- Job: the spring of a pickup's anti-sway bar. It twists when one front wheel rises over the other. Positions are from its middle, alike on both sides.
- Bearings: bore 34.2 mm, from 381 to 436 mm. They slide on from the ends.
- Thrust collars: from 436 to 450 mm, bore 31.4 mm, pushed inward onto a cone at 30° to the axis (60° included) that starts at 34 mm diameter.
- Arms: from 450 to 470 mm, with internal splines of 51 teeth, module 0.6, 25° flanks, 29.5 mm minor and 31.5 mm major diameter. Both arms must point the same way.
- A washer lies on each arm's outer face and must not touch the bar. An M10 screw through it reaches 17.5 mm inward from that face.
- Stiffness between the arms: 52 to 80 N m a degree.
- Load: 1,540 N m at 22° of twist, thousands of times, with up to 575 N m of bending at the bearings.
- Road salt and stones. 1,000 a year.

Stiffness sets the body: 25.4 mm over 734 mm, with thicker ends, gives about 70 N m a degree. Shear there is 480 MPa, so I use 42CrMo4 hardened to 46 HRC, which yields in shear at about 770 MPa.

The ends are forged up from the body. Teeth cut into 25.4 mm would be notched below the body's own size; here their roots are 29.1 mm. The 34 mm journals run under the whole of each bearing and blend down to the body at 22 mm radius. A 28.8 mm neck between cone and teeth gives the hob its run-out, with a 10 mm radius at the cone.

Both splines are hobbed in phase. The bar is 936.8 mm long, 1.6 mm short of each washer. Each end is tapped M10, 19 mm deep. Drilling, tapping and hobbing come before hardening, grinding after. Phosphate and powder coat replace plating, which could embrittle steel this hard. Each end is masked from the journal outward: powder would fill the bearing's 0.1 mm clearance a side and keep the arm off its spline. Phosphate alone won't hold off road salt there, so journal, cone, neck and teeth are greased at assembly.

CAD program (CadQuery, mm):

```python
"""Torsion bar."""

from math import acos, cos, degrees, pi, radians, sin, sqrt, tan
import cadquery as cq

SIDES = (-1, 1)
EDGE = 0.5  # broken edges of the turned pieces
PITCH = {10: 1.5, 12: 1.75, 20: 2.5}  # ISO coarse threads
ARM_X = 450  # inner faces, from the middle of the bar
ARM_T = 20
THRUST_T = 14
BAR_D = 25.4
END_GAP = 1.6  # bar end to preload washer
BAR_L = 2 * (ARM_X + ARM_T - END_GAP)
MODULE, TEETH, FLANK = 0.6, 51, 25  # involute spline with stub teeth
SPLINE_D, SPLINE_ROOT = MODULE * (TEETH + 1), MODULE * (TEETH - 2.5)
SEAT_D, SEAT_L = 34, 56  # the journal, under the whole bushing
BLEND_R = 22  # from the journal down to the body, which shows as a slight flare inboard of each bearing
NECK_D, NECK_R = SPLINE_ROOT - 0.3, 10  # the hob runs out in a neck under the collar
SLOPE, LEAD_IN = tan(radians(30)), 1.5  # the collar's cone, the teeth's inner ends and their lead-in
CONE_AT = ARM_X - THRUST_T
SEAT_AT, SPLINE_AT = CONE_AT - SEAT_L, ARM_X - (SPLINE_D - NECK_D) / 2 / SLOPE
NECK_AT = CONE_AT + (SEAT_D - NECK_D) / 2 / SLOPE
BLEND_AT = SEAT_AT - sqrt(BLEND_R**2 - (BLEND_R - (SEAT_D - BAR_D) / 2) ** 2)
END_BOLT = 10
END_TAPPED = 19
END_DRILLED = 23


def polar(r, angle):
    return r * cos(radians(angle)), r * sin(radians(angle))


def spline_flanks(minor, major, play=0):
    """Each involute flank of the shaft's teeth as three points, counter-clockwise round the spline."""
    pitch_r = MODULE * TEETH / 2

    def half_tooth(r):
        here, flank = acos(pitch_r * cos(radians(FLANK)) / r), radians(FLANK)
        return degrees(pi / 2 / TEETH + play / 2 / pitch_r + tan(flank) - flank - tan(here) + here)

    radii = (minor / 2, (minor + major) / 4, major / 2)
    return [[polar(r, 360 * k / TEETH + way * half_tooth(r)) for r in radii[::-way]] for k in range(TEETH) for way in (-1, 1)]


def spline(plane, flanks):
    section = cq.Workplane(plane).moveTo(*flanks[0][0])
    for flank, following in zip(flanks, flanks[1:] + flanks[:1]):
        section = section.threePointArc(flank[1], flank[2]).lineTo(*following[0])
    return section.close()


half, out = BAR_L / 2, SEAT_D / 2 + 1
bar = cq.Workplane("XY").cylinder(2 * SPLINE_AT, SEAT_D / 2)
for side in SIDES:
    end = cq.Plane(origin=(0, 0, side * half), xDir=(1, 0, 0), normal=(0, 0, side))
    bar = bar.union(spline(end, spline_flanks(SPLINE_ROOT, SPLINE_D)).extrude(SPLINE_AT - half))
    bar = bar.copyWorkplane(cq.Workplane(end)).cskHole(END_BOLT, END_BOLT + 2 * EDGE, 90, depth=END_TAPPED)
    bar = bar.copyWorkplane(cq.Workplane(end)).hole(END_BOLT - PITCH[END_BOLT], END_DRILLED)

neck, tip = NECK_D / 2, SPLINE_D / 2 - LEAD_IN * SLOPE
neck_section = (
    cq.Sketch()
    .polygon(
        [
            (out, NECK_AT - (out - neck) / SLOPE),
            (out, SPLINE_AT + (out - neck) / SLOPE),
            (neck, SPLINE_AT),
            (neck, NECK_AT),
            (out, NECK_AT - (out - neck) / SLOPE),
        ]
    )
    .vertices(cq.selectors.NearestToPointSelector((neck, NECK_AT, 0)))
    .fillet(NECK_R)
)
neck_cut = cq.Workplane("XZ").placeSketch(neck_section).revolve(360, (0, 0, 0), (0, 1, 0))
lead_in = (
    cq.Workplane("XZ")
    .polyline([(out, half - (out - tip) / SLOPE), (out, half), (tip, half)])
    .close()
    .revolve(360, (0, 0, 0), (0, 1, 0))
)
for cutter in (neck_cut, lead_in):
    bar = bar.cut(cutter).cut(cutter.mirror("XY"))

waist = (
    cq.Workplane("XZ")
    .moveTo(BAR_D / 2 + BLEND_R, 0)
    .slot2D(2 * BLEND_AT + 2 * BLEND_R, 2 * BLEND_R, 90)
    .revolve(360, (0, 0, 0), (0, 1, 0))
)
result = bar.cut(waist)
```
